- Holds the fixed end of a small cable chain clear of an aluminium mast.
- Datum: the mast's side face. The chain's end link must bear 34 mm out from it. The link has a countersunk hole for an M3 x 8 screw, through a wall about 3 mm thick.
- The mast offers an M4 thread, 14.6 mm deep, with the first 8 mm drilled clear because a core bore crosses there.
- Less than 2 mm of metal lies between that hole and the mast's front face, and a lift cylinder stands against that face.
- A student may hang on the chain: 100 N square to the post at its outer end.
- It is fitted and tightened from outside with ordinary tools. 30 a year.

With 100 N at 34 mm the root sees 3.4 N m. A bare 4 mm pin would bend, so a shoulder has to bear on the mast. Hexagon bar 8 mm across flats gives that shoulder and takes a spanner. Tilting about its edge, 4 mm from the axis, the stud is pulled with 3,400 / 4 = 850 N. That is about 97 MPa in an M4 thread, fair for steel.

The stud is part of the post, so there is no loose screw and no second joint. It is 13.5 mm long. The first 6.5 mm stay plain where the mast's hole is clear, and the last 7 mm are threaded to grip behind the core bore. The tip has a 0.5 mm chamfer.

The outer end is tapped M3, 7 mm deep, for the link's screw. All of this is lathe work on free-cutting steel bar, zinc plated afterwards.

The model, in OpenSCAD:

```openscad
// Chain post.

$fn = 96;

PITCH = 0.5;       // M3
TAP_DRILL = 2.5;   // M3
DRILL_POINT = 0.3; // length of a 118 degree point, in diameters
AXIS_Y = -6;
MAST_W = 40;
CHAIN_POST_AF = 8;
STUD_D = 4;
STUD_L = 13.5;
STUD_CHAMFER = 0.5;
Z_NUT_L = 4;
Z_REAR = -56;
LINK_W = 16.5;
Y_CHAIN_Y = Z_REAR - Z_NUT_L - LINK_W / 2;
CHAIN_POST_L = AXIS_Y - MAST_W / 2 - Y_CHAIN_Y - LINK_W / 2;
TAP_D = 3;
TAP_DEPTH = 7;

eps = 0.01;

module hexagon(flats, length) {
    cylinder(r = flats / 2 / cos(30), h = length, $fn = 6);
}

// Stud hanging down from z = 0, chamfered at its free end.
module stud() {
    translate([0, 0, -STUD_L])
        cylinder(r1 = STUD_D / 2 - STUD_CHAMFER, r2 = STUD_D / 2, h = STUD_CHAMFER);
    translate([0, 0, -STUD_L + STUD_CHAMFER])
        cylinder(d = STUD_D, h = STUD_L - STUD_CHAMFER + 1);
}

// Tapped hole going down from its mouth at z = 0.
module tapped(size, drill_d, depth) {
    drill_depth = depth + 2 * PITCH;
    rotate_extrude()
        polygon([
            [0, eps],
            [0, -drill_depth - DRILL_POINT * drill_d],
            [drill_d / 2, -drill_depth],
            [drill_d / 2, -depth],
            [size / 2, -depth],
            [size / 2, eps]
        ]);
}

difference() {
    union() {
        hexagon(CHAIN_POST_AF, CHAIN_POST_L);
        stud();
    }
    translate([0, 0, CHAIN_POST_L])
        tapped(TAP_D, TAP_DRILL, TAP_DEPTH);
}
```
